Fourteen magnets in a wet outrunner need a ring behind them that closes their magnetic circuit and holds them as they spin. Distances run forward from the shoulder of the disc that carries the ring.

- Disc: knurled spigot, 26.34 mm across and 3 mm long; its rim is 28.8 mm across.
- Magnets: 4.4 mm wide, outer faces at 13.1 mm radius, from 7.5 to 27.5 mm, alternate poles, about 0.9 T in the gap. They are bonded to the ring, and resin then covers them and the bore.
- Propeller hub round the outside: 29 mm bore at the disc.
- Fixed mount face at 29.3 mm.
- Torque 0.64 N m at a jam; 7,200 rpm at most.
- Sea water reaches the outside and the front end.

Yearly need: 5,000.

The ring has to carry flux, which rules out aluminium and the usual non-magnetic stainless grades. Plain S355 steel does it cheaply. Half of each magnet's flux turns each way, so 2.2 mm at 0.9 T crowds into the wall. At 1 mm that is about 2 T, all that such steel can usefully carry, so the wall cannot be thinner. The propeller's bore leaves little room for more.

It is turned from tube, to 26.3 mm inside and 28.3 mm outside, with outside and bore cut in one chucking for balance. The bore is 0.04 mm tight on the spigot. At 28.05 mm long it reaches 0.8 mm past the magnets, which leaves resin over their ends, and stays clear of the mount.

Steel rusts in sea water, so two coats of epoxy powder, 0.25 mm in all, cover the outside and both ends. The 0.3 mm chamfers give the coat an edge to wrap round. The bore stays bare for the magnets' glue.

CAD program (FreeCAD, mm):

```python
"""Rotor ring. Here z runs aft, and the disc's shoulder lies at z = 27. Drawn without its coat, which runs round both ends into the chamfers; disc and resin cover all of the bore."""

import FreeCAD as App
import Part
from FreeCAD import Vector

STATOR_R = 11
STACK_LONG = 20
STACK_TOP = 19.5
STACK_LOW = STACK_TOP - STACK_LONG
BOND = 0.05
MAGNET_THICK = 1.5
AIR_GAP = 0.6
MAGNET_R = STATOR_R + AIR_GAP + MAGNET_THICK
LINER_END = 0.8
ROTOR_BORE_R = MAGNET_R + BOND
ROTOR_WALL = 1
ROTOR_COAT = 0.25
ROTOR_EDGE = 0.3
ROTOR_R, ROTOR_LOW = ROTOR_BORE_R + ROTOR_WALL, STACK_LOW - LINER_END
DISC_TOP = 28
DISC_RIM = 1
ROTOR_TOP = DISC_TOP - DISC_RIM - ROTOR_COAT

base = Vector(0, 0, ROTOR_LOW)
ring = Part.makeCylinder(ROTOR_R, ROTOR_TOP - ROTOR_LOW, base)
ring = ring.cut(Part.makeCylinder(ROTOR_BORE_R, ROTOR_TOP - ROTOR_LOW, base))
ring = ring.makeChamfer(ROTOR_EDGE, [e for e in ring.Edges if isinstance(e.Curve, Part.Circle)])

result = ring
Part.show(result)
```
